A side panel closes the electronics box of a surgeon's hand station. It also carries the circuit board with the sockets for power and data.

- Opening in the box: recess 62 mm high, 56.6 mm wide, 3 mm deep, flush outside; it is open at both sides, so the panel needs no play in width. M2.5 threads 44 mm apart in height and 49.4 mm in width.
- Datum: the recess's middle, on the outer face; x down, y across.
- Board: 52 × 42 mm, front face 16.5 mm behind the panel's outer face; M2.5 screws at x = 12 and −4, y = ±16.5.
- Two data jacks, 16.4 mm square, at x = −17, y = ±10, flush with the outer face.
- Round power socket at x = 4, y = 0: 12 mm thread with flats 11 mm apart, 15 mm flange behind the panel, nut in front.
- Plugs are pushed in and pulled daily, about 30 N.
- Indoors; 10 a year.

The daily plug forces have to reach the box, so the board must not hang on its sockets. The panel therefore holds the board on four posts of its own, milled in one piece with it from 6061 plate. At ten a year that costs no tooling, and there are no loose spacers to line up.

The posts are 6 mm across and 13.5 mm long, which sets the board at its depth of 16.5 mm. Each has an M2.5 thread 6 mm deep.

The plate is 3 mm thick to lie flush in its recess, and 61.6 mm high for 0.2 mm of play at each end.

The jack openings are 17.6 mm square, 0.6 mm clear along each side. A 2.4 mm web remains between them. Their corners have a 1.6 mm radius for a small cutter, which leaves 0.19 mm at the jacks' square corners. That is still more than the 0.1 mm by which the board can shift in its 2.7 mm screw holes, so the jacks do not bind when the board is screwed down.

The power socket's hole has two flats 11.2 mm apart. They take the torque when its nut or a plug is tightened. Four countersunk screws keep the face smooth.

CAD program (CadQuery, mm):

```python
"""Connector panel.

z = 0 is the outer face, and Z points outward. X points down and Y across, as in the brief,
but x = 0 lies 9 mm below the recess's middle: add 9 to an x here to get the brief's.
"""

import math
import cadquery as cq

PITCH = {2: 0.4, 2.5: 0.45, 3: 0.5, 4: 0.7, 5: 0.8, 6: 1, 8: 1.25}
CLEAR = {2: 2.3, 2.5: 2.8, 3: 3.4, 4: 4.5, 5: 5.5, 6: 6.6, 8: 9}
HUB_X = (-35, 17)
HUB_DEPTH = 16.5
JACKS = [(-26, 10), (-26, -10)]
JACK_W = 16.4
SOCKET_AT = (-5, 0)
SOCKET_D = 12
SOCKET_FLATS = 11
HUB_SCREWS = [(x, side * 16.5) for x in (3, -13) for side in (1, -1)]
GUARD_Z = 64
GUARD_T = 8
BOX_TOP = 134
BOX_FRONT = (32, -33)
BOX_SIDE = (52, 20)
PANEL_T = 3


def tapped(body, d, mouth, depth, at):
    """A blind thread, drilled two pitches deeper."""
    return (
        body.copyWorkplane(cq.Workplane("XY", origin=(0, 0, mouth)))
        .pushPoints(at)
        .circle(d / 2)
        .cutBlind(depth)
        .pushPoints(at)
        .circle((d - PITCH[d]) / 2)
        .cutBlind(depth + 2 * PITCH[d])
    )


def connector_openings():
    jack = JACK_W + 2 * 0.6
    jacks = cq.Workplane("XY").pushPoints(JACKS).rect(jack, jack).extrude(-PANEL_T).edges("|Z").fillet(1.6)
    flats = cq.Workplane("XY").moveTo(*SOCKET_AT).rect(2 * SOCKET_D, SOCKET_FLATS + 2 * 0.1).extrude(-PANEL_T)
    socket = cq.Workplane("XY").moveTo(*SOCKET_AT).circle(SOCKET_D / 2 + 0.15).extrude(-PANEL_T).intersect(flats)
    return jacks, socket


GUARD_TOP = GUARD_Z + GUARD_T
PANEL_W, PANEL_H = math.dist(BOX_FRONT, BOX_SIDE), BOX_TOP - GUARD_TOP
PANEL_X = sum(HUB_X) / 2
PANEL_SCREWS = [(PANEL_X + i * (PANEL_H / 2 - 9), j * (PANEL_W / 2 - 3.6)) for i in (1, -1) for j in (1, -1)]


def side_panel():
    return (
        cq.Workplane("XY")
        .moveTo(PANEL_X, 0)
        .rect(PANEL_H - 2 * 0.2, PANEL_W)
        .extrude(-PANEL_T)
        .pushPoints(PANEL_SCREWS)
        .cskHole(CLEAR[2.5], 5.6, 90)
    )


bosses = (
    cq.Workplane("XY", origin=(0, 0, -PANEL_T))
    .pushPoints(HUB_SCREWS)
    .circle(6 / 2)
    .extrude(PANEL_T - HUB_DEPTH)
)
part = side_panel().union(bosses)
part = tapped(part, 2.5, -HUB_DEPTH, 6, HUB_SCREWS)
for opening in connector_openings():
    part = part.cut(opening)

result = part
```
